The crossbeam of a test turntable has a round service hatch on top, opened whenever cables are unplugged. It needs a seal against dust and splashes, IP54.

The hatch is an aluminium disc, 210 across and only 4 thick, held by six M4 screws on a 196 circle. It lies flush and bears directly on a metal rim outside 205 diameter. Inside that rim a rebate, 2 mm deep below the hatch, runs in to the 180 opening. The seal lives in this rebate. Twelve machines a year, one hatch each.

The hatch is thin and its screws stand 98 mm apart, so a stiff seal would bow it between them. Soft foam doesn't: a 3 mm sheet is squeezed to the rebate's 2 mm, by a third, with little force. The metal rim stops the hatch there, so the squeeze doesn't depend on how hard the screws are tightened.

The ring is 204 outside and 181 inside, half a millimetre clear of the rebate's edge and of the opening. It can't be pinched under the rim or hang into the hole. When the hatch is off, its screws are out too, and only the rebate's edge keeps the ring in place. The ring can turn there, so its holes are lined up with the threads before the hatch goes back on. Six 4.5 mm holes let the screws through. They leave 5 mm of foam toward the opening but less than 2 outside.

Laser cutting from sheet needs no tool.

The model, in CadQuery:

```python
"""Hatch gasket."""

import cadquery as cq

FOAM_T = 3
HATCH_PCD = 196
HATCH_OPENING = 180
HATCH_REBATE_D = 205
M4_CLEAR = 4.5

bore = HATCH_OPENING + 1
outside = HATCH_REBATE_D - 1
thickness = FOAM_T

result = (
    cq.Workplane("XY")
    .circle(outside / 2)
    .circle(bore / 2)
    .extrude(thickness)
    .faces(">Z")
    .workplane(origin=(0, 0, 0))
    .polarArray(HATCH_PCD / 2, 0, 360, 6)
    .hole(M4_CLEAR)
)
```
